The folding blades of a drone's propeller turn on pins that a hub holds at their upper ends. This piece holds the lower ends, so that the pins aren't bent.

Datum: the rotor's axis.

- Pins: 5 mm ground shoulders, 18 mm to each side of the axis. They pass up through this piece from below, and leave 1.6 mm of shoulder for it.
- Hub: a flat-faced block above, with two M3 screws passing through it 6 mm from the axis, square to the line of the pins. The same screws come through this piece.
- A spring washer, 10 mm across, presses on the upper face round each pin.
- At full speed, half of each blade's pull, about 500 N, acts outwards at each pin.
- Balance matters: keep it light and symmetrical.
- Yearly need: 240.

The pins leave 1.6 mm, so the plate is 1.5 mm thick and the pins' heads never pinch it. In so thin a piece the pull needs a strong alloy: 500 N on a 5 mm pin presses the hole with 67 MPa, which 7075-T6 takes easily.

The outline has a round middle of 23 mm, joined by straight tangents to ends of 7 mm radius about the pins. The ends support the whole spring washer and leave 9 mm of metal across each hole: 500 N on 13.4 mm² is 37 MPa. It is the same on both sides of the axis, so it adds no imbalance of its own.

A laser cuts the outline from sheet. The pin holes need better walls and positions than that, so they are drilled and reamed in a jig to 5.05 mm, a close fit on the ground shoulders. Two 3.4 mm holes clear the M3 screws.

The model, in build123d:

```python
"""Hub plate."""

import math
from build123d import *

M3_CLEAR = 3.4
BLADE_PIVOT = 18
HUB_W = 23
HUB_END_R = 7
HUB_PLATE_T = 1.5
HUB_SCREW = 6
BLADE_SCREW_HOLE = 5.05
CUT = Mode.SUBTRACT


def polar(r, angles, x=0):
    return [(x + r * math.cos(math.radians(a)), r * math.sin(math.radians(a))) for a in angles]


def outline(corners, inset=0):
    """A face through corners (x, y) or (x, y, radius), drawn smaller by inset all round."""
    points = [Vector(c[0], c[1]) for c in corners]
    hand = math.copysign(1, sum(a.cross(b).Z for a, b in zip(points, points[1:] + points[:1])))
    runs = []
    for k, corner in enumerate(corners):
        a, b = (points[k] - points[k - 1]).normalized(), (points[(k + 1) % len(points)] - points[k]).normalized()
        turn = math.atan2(a.cross(b).Z, a.dot(b))
        p = points[k] + Vector(-a.Y - b.Y, a.X + b.X) * (hand * inset / (1 + a.dot(b)))
        if len(corner) == 2:
            runs.append([p])
            continue
        r = max(corner[2] - inset * math.copysign(1, turn * hand), 1)
        leg = r * math.tan(abs(turn) / 2)
        runs.append([p - a * leg, p + (b - a).normalized() * (math.hypot(r, leg) - r), p + b * leg])
    edges = []
    for run, following in zip(runs, runs[1:] + runs[:1]):
        edges += [Edge.make_three_point_arc(*run)] if len(run) == 3 else []
        edges.append(Edge.make_line(run[-1], following[0]))
    return Face(Wire(edges))


def prism(plane, corners, amount, both=False, mode=Mode.ADD):
    with BuildSketch(plane) as sketch:
        add(outline(corners))
    extrude(sketch.sketch, amount, dir=plane.z_dir, both=both, mode=mode)


def bosses(plane, spots, d, amount, both=False, mode=Mode.ADD):
    with BuildSketch(plane) as sketch:
        with Locations(*spots):
            Circle(d / 2)
    extrude(sketch.sketch, amount, both=both, mode=mode)


def holes(plane, spots, d, amount, both=False):
    bosses(plane, spots, d, amount, both, CUT)


def hub_outline():
    """A round middle, joined by tangents to a round end at each blade."""
    sin = (HUB_W / 2 - HUB_END_R) / BLADE_PIVOT
    tip, waist = HUB_W / 2 / sin, HUB_W / 2 / math.sqrt(1 - sin * sin)
    return [(tip, 0, HUB_END_R), (0, waist, HUB_W / 2), (-tip, 0, HUB_END_R), (0, -waist, HUB_W / 2)]


with BuildPart() as plate:
    prism(Plane.XY, hub_outline(), HUB_PLATE_T)
    holes(Plane.XY, polar(BLADE_PIVOT, (0, 180)), BLADE_SCREW_HOLE, HUB_PLATE_T)
    holes(Plane.XY, polar(HUB_SCREW, (90, 270)), M3_CLEAR, HUB_PLATE_T)

result = plate.part
```
